This piece holds 1.5 mL of sample, visibly, with marks every 0.25 mL, from -196 to +121 °C and at 95 kPa; 5 million are needed a year. Heights are from the bench. Its screw cap has a one-start right-hand thread, 11.1 over 10.1 mm, pitch 2 mm, from 40.9 to 45.4 mm. The cap's plug is 8.82 mm across at 45.2 mm, needs 0.15 mm of squeeze and must be free after half a turn; its ceiling presses on the rim at 46.9 mm with 122 N, and its skirt ends at 38.8 mm. Below, a code insert 7.15 mm square outside and 6.05 mm inside, stopping at 3.8 mm, has sprung corner lips 9.23 mm across, with 45 degree undersides ending at 3.0 mm. The foot enters a 9.3 mm square socket, 3.5 mm deep, that resists 350 N mm, and the whole a 12.7 mm cell.

The level must show, and the wall must bear an autoclave and deep cold, so I mould it in natural medical polypropylene. The bore drafts half a degree from 8.6 to 7.95 mm and ends in a blunt cone with a 1 mm floor, gated at its centre.

The seat opens at 7 degrees a side. Half a turn lifts the plug 1 mm, which clears the 0.075 mm of squeeze a side with 0.05 mm to spare. The neck thread is 10.9 over 9.9 mm, so the flanks overlap by 0.4 mm. A 12.5 mm flange stops 0.3 mm short of the skirt and guides the vial in its cell.

The foot is 9 mm square. Its 7.5 mm pocket has a 0.25 mm bead in each corner, with a 45 degree upper ramp that catches the lips and lets the bead strip off the core. The lower ramp is near 20 degrees, for entry. The corners are cored 1 mm above the insert's stop so that they can spring. Six grooves, 0.1 mm deep, mark each 0.25 mL.

CAD program (build123d, mm):

```python
"""Tube."""

from math import pi, radians, sqrt, tan
from build123d import *

HEIGHT = 48  # capped; a cryobox is 50 high inside
DRAFT, BLEND_R = 0.5, 0.3  # degrees on the cores; radius in moulded corners
CAP_H = 9.2
ROOF = 1
CAP_Z = HEIGHT - CAP_H
SEAT_D, SEAT_L, SEAT_ANGLE = 8.6, 2, 7  # at its narrow end; degrees a side
RIDGE_H = 0.1
RIM_Z = HEIGHT - ROOF - RIDGE_H
SEAT_SLOPE = tan(radians(SEAT_ANGLE))
SEAT_TOP_D = SEAT_D + 2 * SEAT_L * SEAT_SLOPE
THREAD_D, PITCH, THREAD_DEPTH, TURNS = 11, 2, 0.5, 2.25  # drawn plain, midway between neck and cap
THREAD_PLAY = 0.2  # neck 10.9 over 9.9, cap 11.1 over 10.1: the flanks overlap by 0.4
NECK_LEAD = 1.5  # plain length under the rim
NECK_D = THREAD_D - THREAD_PLAY / 2 - 2 * THREAD_DEPTH
THREAD_TOP = RIM_Z - NECK_LEAD
THREAD_Z = THREAD_TOP - TURNS * PITCH
FLANGE_D, FLANGE_H, FLANGE_GAP = 12.5, 1.5, 0.3  # the gap lets the rim seat before the skirt lands
FLANGE_SLOPE, FLANGE_UNDER_R = 0.3, 0.5  # rise and edge of its underside
BARREL_TOP_D, BARREL_D = 11.2, 10.6
BORE_D = 7.95  # where the floor begins, half a degree of draft under the seat
CONE_Z, FLOOR_Z, FLOOR_D, FLOOR_R = 7.6, 4.3, 5.4, 2  # blunt conical floor
FLOOR_WALL = 1
PIP_D, PIP_L = 1, 0.4  # what is left of the gate, under the floor's centre
FLANGE_TOP = CAP_Z - FLANGE_GAP
FLANGE_Z = FLANGE_TOP - FLANGE_H
PIP_Z = FLOOR_Z - FLOOR_WALL - PIP_L
TICKS, TICK_ML = 6, 0.25
TICK_R, TICK_DEPTH = 0.3, 0.1
TICK_X, TICK_SHORT, TICK_LONG = -3.6, 2.3, 3.9  # left end, and lengths across the front
FOOT_W, FOOT_R, FOOT_H, FOOT_EDGE_R = 9, 2.7, 4.2, 0.4
FOOT_TURN = 45  # a corner lies under the scale
SHOULDER_D, SHOULDER_H = 8.8, 0.4  # slope from the barrel down to the flats
DIMPLE_Z, DIMPLE_R, DIMPLE_DEPTH = 3, 1.2, 0.15
POCKET_W, POCKET_R = 7.5, 1.6
POCKET_LEAD, POCKET_LEAD_L = 0.15, 0.4  # at its mouth
RELIEF_W, RELIEF_H, RELIEF_R = 2.6, 1, 0.2  # its corners are cored up beside the floor, so that they can spring
BEAD, BEAD_L, BEAD_LEAD_L = 0.25, 0.15, 0.7
INSERT_H = 3.5
RECESS = 0.3  # keeps the code off the bench
PRELOAD = 0.04  # the arms stay sprung by so much, and the insert has no end float
LIP_L = 0.3
LIP_LEAD_L = 0.5
POCKET_H = RECESS + INSERT_H
LIP_Z = INSERT_H - LIP_LEAD_L - LIP_L
BEAD_Z = RECESS + LIP_Z - BEAD + PRELOAD  # where the catch begins
UPRIGHT = (Align.CENTER, Align.CENTER, Align.MIN)


def outline(z, flat, corner):
    """The pocket's section at height z, drawn in by so much at its flats and at its corners."""
    draft = z * tan(radians(DRAFT))
    width = POCKET_W - 2 * (draft + flat)
    return RectangleRounded(width, width, POCKET_R - draft + (corner - sqrt(2) * flat) / (sqrt(2) - 1))


def corners(sketch, *points):
    """The sketch's vertices nearest to the given points."""
    return [sketch.vertices().sort_by_distance(p)[0] for p in points]


def make_bore(wall=0):
    """The room that the sample fills; with a wall, that room and the wall round it."""
    with BuildPart() as bore:
        with BuildSketch(Plane.XZ) as section:
            Polygon((0, FLOOR_Z), (FLOOR_D / 2, FLOOR_Z), (BORE_D / 2, CONE_Z), (SEAT_D / 2, RIM_Z - SEAT_L),
                    (SEAT_TOP_D / 2, RIM_Z), (0, RIM_Z), align=None)
            fillet(corners(section, (FLOOR_D / 2, FLOOR_Z), (BORE_D / 2, CONE_Z)), FLOOR_R)
            if wall:
                offset(amount=wall, kind=Kind.INTERSECTION)
                split(bisect_by=Plane.YZ)
        revolve(axis=Axis.Z)
    return bore.part


def level(bore, ml):
    """The height to which so many millilitres fill the bore."""
    z = CONE_Z
    for _ in range(6):
        z += (1000 * ml - bore.split(Plane.XY.offset(z), Keep.BOTTOM).volume) / (pi * SEAT_D**2 / 4)
    return round(z, 1)


def make_pocket():
    """The hollow of the foot: the insert's seat with its four beads, under the bulge of the floor."""
    floor = make_bore(FLOOR_WALL)
    # Height, and inset at flats and corners: mouth, wall, bead, wall
    rows = [(0, -POCKET_LEAD, -POCKET_LEAD / 2), (POCKET_LEAD_L, 0, 0), (BEAD_Z - BEAD_L - BEAD_LEAD_L, 0, 0),
            (BEAD_Z - BEAD_L, 0, BEAD), (BEAD_Z, 0, BEAD), (BEAD_Z + BEAD, 0, 0), (POCKET_H + RELIEF_H, 0, 0)]
    with BuildPart() as pocket:
        for z, *inset in rows:
            with BuildSketch(Plane.XY.offset(z).rotated((0, 0, FOOT_TURN))):
                outline(z, *inset)
        loft(ruled=True)
        fillet(pocket.edges().group_by(Axis.Z)[-1], RELIEF_R)
        # The roof over the flats, which stops the insert
        with BuildSketch(Plane.XY.offset(POCKET_H)):
            with GridLocations(FOOT_W + RELIEF_W, FOOT_W + RELIEF_W, 2, 2):
                Rectangle(FOOT_W, FOOT_W)
        extrude(amount=RELIEF_H, taper=-DRAFT, mode=Mode.SUBTRACT)
        add(floor, mode=Mode.SUBTRACT)
        with Locations((0, 0, PIP_Z)):
            Cylinder(PIP_D / 2, PIP_L, align=UPRIGHT, mode=Mode.SUBTRACT)
    return pocket.part


bore, pocket = make_bore(), make_pocket()
with BuildPart() as tube:
    # Foot
    with BuildSketch():
        RectangleRounded(FOOT_W, FOOT_W, FOOT_R, rotation=FOOT_TURN)
    extrude(amount=FOOT_H)
    fillet(tube.edges().group_by(Axis.Z)[0], FOOT_EDGE_R)
    # Barrel, flange and neck
    with BuildSketch(Plane.YZ) as section:
        Polygon((0, FOOT_H - SHOULDER_H), (SHOULDER_D / 2, FOOT_H - SHOULDER_H), (BARREL_D / 2, FOOT_H),
                (BARREL_TOP_D / 2, FLANGE_Z), (FLANGE_D / 2, FLANGE_Z + FLANGE_SLOPE),
                (FLANGE_D / 2, FLANGE_TOP), (NECK_D / 2, FLANGE_TOP), (NECK_D / 2, THREAD_Z - THREAD_DEPTH),
                (THREAD_D / 2, THREAD_Z), (THREAD_D / 2, THREAD_TOP), (NECK_D / 2, THREAD_TOP + THREAD_DEPTH),
                (NECK_D / 2, RIM_Z), (0, RIM_Z), align=None)
        fillet(corners(section, (FLANGE_D / 2, FLANGE_Z + FLANGE_SLOPE)), FLANGE_UNDER_R)
        fillet(corners(section, (BARREL_TOP_D / 2, FLANGE_Z), (FLANGE_D / 2, FLANGE_TOP),
                       (NECK_D / 2, FLANGE_TOP)), BLEND_R)
    revolve(axis=Axis.Z)
    add([bore, pocket], mode=Mode.SUBTRACT)
    # Ticks, long at each half millilitre; their ends lie along the pull of the front split
    for n in range(1, TICKS + 1):
        z = level(bore, n * TICK_ML)
        r = (BARREL_D + (BARREL_TOP_D - BARREL_D) * (z - FOOT_H) / (FLANGE_Z - FOOT_H)) / 2
        with BuildPart(Location((0, 0, z)), mode=Mode.SUBTRACT):
            Torus(r + TICK_R - TICK_DEPTH, TICK_R)
            with Locations((TICK_X, 0)):
                Box(TICK_SHORT if n % 2 else TICK_LONG, BARREL_D, 2 * TICK_R,
                    align=(Align.MIN, Align.MAX, Align.CENTER), mode=Mode.INTERSECT)
    # Dimple in one flat
    with Locations(Rot(Z=-FOOT_TURN) * Pos(FOOT_W / 2 + DIMPLE_R - DIMPLE_DEPTH, 0, DIMPLE_Z)):
        Sphere(DIMPLE_R, mode=Mode.SUBTRACT)

result = tube.part
```
